Inside the pan joint of a camera head, a plastic tube (12 mm outside, 10 mm bore) runs down through a hollow motor shaft and turns a slip ring. Something must hang it from the encoder housing. We need 100 a year.

Datum is the encoder's end face, z pointing away from the motor.

- Encoder: 44 mm across, two M2.5 screws on a 36 mm circle, opposite each other.
- Spinning beneath: the shaft's end at z=0 and a 28 mm ring at z=−0.5. Neither may be touched.
- Tube: its end lies at z=5. It has only 0.5 mm of air all round in the shaft. Below the shaft, from z=−73.5 to −88, it turns in the reducer's 12.06 mm bore.
- Leads: two bundles of 3.6 mm come up the tube and bend sharply aside under a cover at z=16.

The load is only the slip ring's friction and the drag of a small lip seal, which sits on the tube and rubs on the shaft's lower end at z=−69.5.

The tube hangs about 100 mm down, through a spinning shaft with 0.5 mm of air, so its holder must keep it square and central. I turn the flange from PVC, the tube's own material, and glue the two together.

The tube enters a 12.06 mm seat, 3.7 mm long, and butts against a shoulder at z=5. A chamfer helps it in. Seat and shoulder alone do not keep it square: 0.06 mm of play over 3.7 mm lets the tube lean 1.2 mm at the shaft's lower end, where it has 0.5 mm of air, and the shoulder is only as true as the tube's cut end. So the glue must set in a jig that holds the tube square to the disc and central to its screw holes, within 0.2 mm at that depth. The play of the screws in their holes can add 0.2 mm, and that of the brake they thread into another 0.2 mm: 0.6 mm in all, so the tube could still touch the shaft. Before the seal goes on, a sleeve with a 0.45 mm wall is therefore slid over the tube into the shaft's lower end, and drawn off once the screws are tight. The disc's own 0.2 mm of play then works for us, and leaves the tube about 0.2 mm off at worst. The reducer's bore pushes it over with some 2 N, so it will rub there lightly, and its lower end needs a 0.5 mm chamfer to find that bore. Above the shoulder the bore is 10 mm, level with the tube's inside, so the leads meet no step. The mouth is rounded to 1.5 mm where they bend away.

The disc is 44 mm across and 3 mm thick, and the screws that hold the encoder hold it too. They must be M2.5 x 12: disc and encoder take up 8 mm, which leaves 4 mm in the thread. A recess 30 mm across and 0.8 mm deep clears the shaft's end and the ring. The 20 mm hub ends at z=7, which leaves 9 mm under the cover for the bend.

The part in FreeCAD (millimetres):

```python
"""Tube flange. Screwed down with the encoder; the leads leave over its rounded mouth. The encoder's end face, the brief's datum, lies at z = 91 here."""

import FreeCAD as App
import Part
from FreeCAD import Vector
from math import cos, radians, sin

CLEARANCE = {2.5: 2.9, 3: 3.4, 4: 4.5, 5: 5.5, 6: 6.6, 8: 9, 10: 11}
ENCODER_END = 91
ENCODER_CIRCLE = 36
GUARD_D = 12
GUARD_WALL = 1
ENCODER_D = 44
TUBE_S = (-5, 96)
TUBE_FLANGE_T = 3
TUBE_HUB = (20, 98)
SPACER_ANGLES = (90, 270)
Z = Vector(0, 0, 1)


def on_top(z, points):
    return [Vector(x, y, z) for x, y in points]


def circle_of(d, angles):
    return [(d / 2 * cos(radians(a)), d / 2 * sin(radians(a))) for a in angles]


def holes(shape, d, depth, places):
    for place in places:
        shape = shape.cut(Part.makeCylinder(d / 2, depth, place, -Z))
    return shape


def half_section(*points):
    """The section of a turned piece, as (diameter, z)."""
    corners = [Vector(d / 2, 0, z) for d, z in points]
    return Part.Face(Part.makePolygon(corners + corners[:1]))


ENCODER_SCREWS = circle_of(ENCODER_CIRCLE, SPACER_ANGLES)

(hub, top), bore, seat, face = TUBE_HUB, GUARD_D - 2 * GUARD_WALL, GUARD_D + 0.06, ENCODER_END + TUBE_FLANGE_T
section = half_section((30, ENCODER_END), (ENCODER_D, ENCODER_END), (ENCODER_D, face), (hub, face), (hub, top), (bore, top), (bore, TUBE_S[1]), (seat, TUBE_S[1]),
                       (seat, ENCODER_END + 1.3), (seat + 1, ENCODER_END + 0.8), (30, ENCODER_END + 0.8))
flange = section.revolve(Vector(0, 0, 0), Z, 360)
top_edges = [e for e in flange.Edges if abs(e.CenterOfMass.z - top) < 1e-4]
flange = flange.makeFillet(1.5, [min(top_edges, key=lambda e: e.Length)])
flange = holes(flange, CLEARANCE[2.5], TUBE_FLANGE_T, on_top(face, ENCODER_SCREWS))

result = flange
Part.show(result)
```
